The open end of a gripper's air cylinder needs a closure that can be taken out for service and that also stops the piston. Taking the closure's outer face as zero, a 26 x 1.2 internal circlip supports it there, its bore is 26.03 mm and narrows in a 45 degree cone to 25.5 mm at 4.1 mm, and the piston must come to rest at 5 mm with a 5.5 mm screw head standing 0.8 mm proud of its face. Air enters through a 1.5 mm hole in the cylinder wall centred at 4.5 mm and must reach the piston at rest. A 23.5 x 1.5 O-ring seals it against 6 bar, the piston lands with up to 265 N, and 3,000 are made a year.

At 6 bar the air pushes on 533 mm², so the circlip carries 320 N. A 4 mm disc of 6061-T6 is ample: as a plate held at its rim, it sees about 9 MPa in the middle, where the recess leaves 3.8 mm.

A boss 12 mm across and 1 mm high stops the piston. Around it stays a ring-shaped gap, and the air hole opens into that, so the piston starts under pressure over most of its face. The boss's landing area is about 64 mm², which makes 4 MPa. A recess of 7 mm, 1.2 mm deep, clears the screw's head by 0.4 mm.

The upper rim is chamfered to match the bore's cone, which keeps the cap from going in too far. The O-ring's groove is at mid-thickness, 2 mm wide with a 23.5 mm floor, and squeezes the cord by about 16%.

Every face is round about one axis, so I turn it from bar, then anodise it.

The model, in build123d:

```python
"""Cap. Closes the cylinder; its boss stops the piston and leaves room for the air"""

from build123d import *

LEAD_IN = 0.3
COAT = 0.025  # what hard anodising takes from a bore or a slot
PLAY = 0.08  # of pieces that are slipped together
PILOT_D = 26
SEAT_D = PILOT_D + 2 * COAT  # the bore that the cap sits in, nominally PILOT_D; anodised it is 26.025, the middle of H9
CAP_T, CAP_BOSS_D, CAP_BOSS_H = 4, 12, 1
ENTRY_D = 25.5
SEAT_CONE = (SEAT_D - ENTRY_D) / 2  # stops the cap
CAP_SEAL = (23.5, 1.5)
SEAL_GROOVE_W = 2
CAP_D = SEAT_D - PLAY
CAP_RECESS_D, CAP_RECESS_DEPTH = 7, 1.2  # clears the head of the piston screw
UP = (Align.CENTER, Align.CENTER, Align.MIN)

with BuildPart() as cap:
    Cylinder(CAP_D / 2, CAP_T, align=UP)
    chamfer(cap.edges().sort_by(Axis.Z)[-1], SEAT_CONE)
    Cylinder(CAP_BOSS_D / 2, CAP_T + CAP_BOSS_H, align=UP)
    chamfer(cap.edges().sort_by(Axis.Z)[-1], LEAD_IN)
    with BuildSketch(Plane.XY.offset(CAP_T / 2)):
        Circle(SEAT_D / 2)
        Circle(CAP_SEAL[0] / 2, mode=Mode.SUBTRACT)
    extrude(amount=SEAL_GROOVE_W / 2, both=True, mode=Mode.SUBTRACT)
    with Locations((0, 0, CAP_T + CAP_BOSS_H)):
        Hole(CAP_RECESS_D / 2, CAP_RECESS_DEPTH)

result = cap.part
```
